Air enters each rubber finger of a robot hand through this small connector. On top it takes a push-in hose fitting with an M5 thread 4 mm long and a sealing seat 7.6 mm across. Below, it sits in the finger's soft neck. Depths count from the neck's top: a hexagonal recess 8 mm across flats to 6 mm, then a 6.4 mm bore to 24 mm, with two beads of 6 mm inside diameter and 1.5 mm width that begin at 10.5 and 14.5 mm. A clamp squeezes the neck from 10 mm depth downward. The pressure reaches 40 kPa, and the fitting has to be tightened without twisting the rubber. Each hand has four, so 4,000 are needed a year.

Tightening a fitting inside soft rubber would only turn the rubber. The connector therefore has a hexagon of 8 mm across flats that a spanner can hold, so the fitting goes in first and the pair is then pushed into the neck. The hexagon also covers the fitting's 7.6 mm seat.

I turn it from hexagon bar in aluminium 6061-T6, so the flats need no milling. One 4.2 mm drill makes the air passage and is also the core size for M5. The thread is 6 mm deep for the fitting's 4.

The tail is 7 mm, which stretches the 6.4 mm bore. It tapers to 6 mm over the last 2 mm, to start easily. Two grooves of 6 mm diameter take the beads, inside the clamped length. The wall at the grooves is still 0.9 mm. At 40 kPa the air pushes outward with only 0.04 × 38 = 1.5 N, so beads and clamp are enough.

The part in CadQuery (millimetres):

```python
"""Neck insert. Hose tail with an M5 thread. A spanner holds its hexagon while the fitting is tightened; then it is pushed into the neck, which the clamp squeezes onto it"""

import math

import cadquery as cq

NIPPLE_D, NIPPLE_L, NIPPLE_BORE, NIPPLE_THREAD = 7, 24, 4.2, 6
NIPPLE_AF = 8
NIPPLE_HEAD = 6
NIPPLE_LEAD_IN = 2
GROOVE_D, GROOVE_W, GROOVES = 6, 1.5, (10.5, 14.5)


def turned(profile):
    """A half section (radius, height) to revolve about z."""
    return cq.Workplane("XZ").polyline(profile).close().revolve(360, (0, 0, 0), (0, 1, 0))


tail = (
    cq.Workplane("XY")
    .polygon(6, NIPPLE_AF / math.cos(math.pi / 6))
    .extrude(-NIPPLE_HEAD)
    .union(turned([(0, 0), (NIPPLE_D / 2, 0), (NIPPLE_D / 2, NIPPLE_LEAD_IN - NIPPLE_L), (GROOVE_D / 2, -NIPPLE_L), (0, -NIPPLE_L)]))
)

for depth in GROOVES:
    tail = tail.cut(
        cq.Workplane("XY", origin=(0, 0, -depth)).circle(NIPPLE_D).circle(GROOVE_D / 2).extrude(-GROOVE_W)
    )

tail = tail.pushPoints([(0, 0)]).cboreHole(NIPPLE_BORE, 5, NIPPLE_THREAD)

result = tail
```
